When a robot's control fails, a dog under its turret pushes a lever against a yoke, which ends the swing. We need the piece that carries lever and yoke on the base. The datum is the swing axis at the height of the mounting posts, with x forward; sizes in mm.

- Two posts with M16 threads stand at x = −198, y = ±142.
- The lever pivots on an M8 screw at x = −316, y = 0.
- The steel yoke is welded on top. It covers x = −345 to −221 and y = ±78.
- The dog sweeps out to R222 and comes down to 7 above the posts. The lower arm passes outside R364.
- It should hold 20 kN along y at the dog, the drive's stall force. In a hit at full speed, estimated at 55 kN, it should yield and take up energy without breaking off. It is then replaced.
- Yearly need: 400.

This part has to be strong in normal use and soft in a crash, so its shape matters more than its mass. I cut it by laser from 12 mm S355, which bends a long way before it tears, and a flat blank is cheap to replace.

The inner edge is at R228, 6 mm outside the dog, and the outer edge at R360, 4 mm inside the lower arm's path. Between them a solid back joins two legs that run forward to the posts. Each leg narrows from 32 mm at its root to a 17 mm waist and widens again to a 44 mm eye round the M16 hole. A hit along y therefore bends the legs at a known place and leaves the posts alone.

A tongue 172 mm wide between the legs carries the yoke, so no weld weakens a leg. The pivot's M8 thread goes right through. How far the legs bend is still to be tested.

The part in CadQuery (millimetres):

```python
"""Stop bridge."""

import cadquery as cq

CLEARANCE = {4: 4.5, 5: 5.5, 6: 6.6, 8: 9, 10: 11, 12: 13.5, 16: 17.5}


def mirrored(half):
    """A closed outline from its half on the +y side, given from +x to -x."""
    return half + [(c[0], -c[1], *c[2:]) for c in reversed(half)]


POSTS = [(x, y) for x in (218, -198) for y in (142, -142)]
SWING_THICK = 12
SWING_PIVOT = -316
BRIDGE_INNER_R, BRIDGE_OUTER_R, BRIDGE_FRONT, BRIDGE_ROOT, BRIDGE_TONGUE, BRIDGE_LEG_Y = 228, 360, -176, -300, 86, POSTS[0][1]
BRIDGE_LEG = [(BRIDGE_ROOT, 16, 18), (-236, 8, 16), (-214, 22, 12)]  # root, waist and eye: x, half width before blending, blend radius
BRIDGE = mirrored([(-220, 48, 0), (-254, BRIDGE_TONGUE, 20), (BRIDGE_ROOT, BRIDGE_TONGUE, 18), *[(x, BRIDGE_LEG_Y - half, r) for x, half, r in BRIDGE_LEG],
                   (BRIDGE_FRONT, BRIDGE_LEG_Y - BRIDGE_LEG[2][1], 0), (BRIDGE_FRONT, BRIDGE_LEG_Y + BRIDGE_LEG[2][1], 20),
                   *[(x, BRIDGE_LEG_Y + half, r) for x, half, r in reversed(BRIDGE_LEG)], (-BRIDGE_OUTER_R - 10, BRIDGE_LEG_Y + BRIDGE_LEG[0][1], 0)])
BRIDGE_HOLES = [(x, y) for x, y in POSTS if x < 0]
PIVOT_TAP = 8


def outline(corners):
    """A polygon of (x, y, radius)."""
    points = [c[:2] for c in corners]
    sketch = cq.Sketch().polygon(points + points[:1])
    for x, y, r in corners:
        if r:
            sketch = sketch.vertices(cq.selectors.NearestToPointSelector((x, y, 0))).fillet(r).reset()
    return sketch


ring = cq.Workplane("XY").circle(BRIDGE_OUTER_R).circle(BRIDGE_INNER_R).extrude(SWING_THICK)

result = (
    cq.Workplane("XY")
    .placeSketch(outline(BRIDGE))
    .extrude(SWING_THICK)
    .intersect(ring)
    .faces(">Z").workplane(origin=(0, 0, SWING_THICK))
    .pushPoints(BRIDGE_HOLES)
    .hole(CLEARANCE[16])
    .faces(">Z").workplane(origin=(0, 0, SWING_THICK))
    .pushPoints([(SWING_PIVOT, 0)])
    .hole(PIVOT_TAP)
)
```
